A hand plate holds its straps by three hinged loops, so thirty of this part are needed a year. Take the hinge pin's axis as the datum. The pin is 1.5 mm in diameter and crosses a fork with 19.5 mm between its cheeks. The cheeks are 4.5 mm thick, reach 4.5 mm below the axis and end 3.2 mm in front of it; the fork's floor lies 2.4 mm behind it. A woven band, 20 mm wide and 1.5 mm thick, goes round the part's outer end and doubles back. It pulls with up to 60 N, down round the side of the hand, and the part must swing to about 45° below the plate to follow it. It lies on the back of a hand and is worn against clothing and skin.

The band's 60 N goes from a cross bar through two side limbs to the hinge. I print the lug flat in PETG, so that the pull runs along the layers and doesn't peel them apart.

The hinge block is 19 mm wide, with 0.25 mm of play a side in the fork, and has a 1.7 mm bore for the pin. In front of the cheeks the frame widens to 25 mm to make room for the band. It starts 6 mm from the axis and so passes the cheeks' lower corners, at 5.5 mm, with 0.5 mm to spare: the lug swings freely to 45° below the plate and beyond. A frame that started 3.6 mm from the axis, 0.4 mm in front of the cheeks, would allow only about 10° of swing each way. That is some 35° short of what the band asks: the cheeks would stop the lug, and the band would pry at the hinge.

The slot is 21 mm wide and 3 mm long, enough for the 1.5 mm band to thread through. The bar is 3.9 mm round, flattened to the lug's 3.6 mm thickness, so the band turns on no sharp edge. Taken as simply supported, it carries 165 N mm, which is just under 30 MPa.

Left square, the frame's upper and lower edges would chafe the hand, so the outer ones have a 0.5 mm chamfer.

The model, in CadQuery:

```python
"""Strap lug. Pivots on a pin at its origin; the band goes round the bar at its far end."""

import cadquery as cq

LEAD_IN = 0.3
LUG_T = 3.6
LUG_W = 19
LUG_EDGE = 1.2
LUG_CORNER = 1.8
LUG_CHAMFER = 0.5
# The frame starts far enough out to swing past the cheeks' lower corners, 5.5 from the axis
LUG_FRAME, LUG_FRAME_W, LUG_SLOT, LUG_SLOT_W, LUG_BAR = (6, 15.5), 25, (8.4, 11.4), 21, 3.9
LUG_BAR_X = LUG_SLOT[1] + LUG_BAR / 2
LUG_BORE = 1.7

frame = (
    cq.Workplane("XY")
    .box(LUG_FRAME[1] - LUG_FRAME[0], LUG_FRAME_W, LUG_T)
    .edges("|Z")
    .fillet(LUG_CORNER)
    .faces("|Z")
    .edges()
    .chamfer(LUG_CHAMFER)  # keeps the frame from chafing the hand
    .translate(((LUG_FRAME[0] + LUG_FRAME[1]) / 2, 0, 0))
)
slot = (
    cq.Workplane("XY")
    .box(LUG_FRAME[1] - LUG_SLOT[0], LUG_SLOT_W, LUG_T)
    .translate(((LUG_SLOT[0] + LUG_FRAME[1]) / 2, 0, 0))
)

barrel = (
    cq.Workplane("XY")
    .box(LUG_SLOT[0] + LUG_T / 2, LUG_W, LUG_T)
    .edges("|Y")
    .fillet(LUG_EDGE)
    .translate(((LUG_SLOT[0] - LUG_T / 2) / 2, 0, 0))
)
bore = cq.Workplane("XZ").circle(LUG_BORE / 2).extrude(LUG_W / 2, both=True)

bar = (
    cq.Workplane("XZ", origin=(LUG_BAR_X, 0, 0))
    .circle(LUG_BAR / 2)
    .extrude(LUG_SLOT_W / 2 + LEAD_IN, both=True)
    .intersect(
        cq.Workplane("XY", origin=(LUG_BAR_X, 0, 0)).box(2 * LUG_BAR, LUG_FRAME_W, LUG_T)
    )
)

result = frame.cut(slot).union(barrel.cut(bore)).union(bar)
```
